- Keeps hands out of a truck's mast from the load's side, at every height of the forks.
- Datum: centre line, heights from the floor. Two mast columns offer flat faces from 230 to 275 mm on each side. M6 threads are 243 mm out, at heights 350, 540, 890 and 1,240.
- Side walls begin 256 mm out; the body's top is at 1,280.
- The carriage straddles the panel in two slots, 14 mm wide; the columns' faces lie 8 mm from the slots' front edge. The slots' feet are at height 290 and rise by 135.
- Between the columns, a back rest stands in front, its top at 464 with the forks down.
- Fingers need a 25 mm gap (ISO 13854).
- Load: a hand's push. 100 a year.

The slots' feet rise to 290 + 135 = 425 mm. With 25 mm for fingers, the panel's lower edge between the columns comes to 450. It still overlaps the lowered back rest by 14 mm, so no opening shows there.

The panel is flat, 2 mm DC01, laser cut without folds. In the carriage's slot this leaves 6 mm on either side of the sheet. Eight screws hold its edges to the columns, so it needs no stiffening folds against a hand.

It is 509 mm wide, 1.5 mm short of each side wall, and ends level with the body's top. Below 450 mm, two strips 24.5 mm wide run down the columns to the lowest screws. The holes are 7.5 mm for M6, which absorbs the spread of a welded frame.

The part in CadQuery (millimetres):

```python
"""Rear panel. It reaches down behind the back rest, and shuts hands out of the mast at every height of the forks."""

import cadquery as cq

SIDES = (-1, 1)  # of the centre line
SKIN = 2  # the sheet's thickness
LIFT = 135
PRONG_FOOT = 290
BODY_TOP = 1280
RETURN_Y = 256
MAST_H = 45
MAST_Y = 275
MAST_BOLT_Y = 243
PANEL_Z, PANEL_BOLT_ZS = PRONG_FOOT + LIFT + 25, (350, 540, 890, 1240)  # 25 is the finger gap of ISO 13854

foot = PANEL_BOLT_ZS[0] - 15
notch = (
    cq.Workplane("YZ")
    .moveTo(0, foot)
    .rect(2 * (MAST_Y - MAST_H), 2 * (PANEL_Z - foot))
    .extrude(-SKIN)
    .edges("|X")
    .fillet(5)
)
panel = (
    cq.Workplane("YZ")
    .moveTo(0, (foot + BODY_TOP) / 2)
    .rect(2 * RETURN_Y - 3, BODY_TOP - foot)
    .extrude(-SKIN)
    .edges("|X")
    .fillet(3)
    .cut(notch)
)
bolts = (
    cq.Workplane("YZ")
    .pushPoints([(side * MAST_BOLT_Y, z) for side in SIDES for z in PANEL_BOLT_ZS])
    .circle(7.5 / 2)
    .extrude(-SKIN)
)

result = panel.cut(bolts)
```
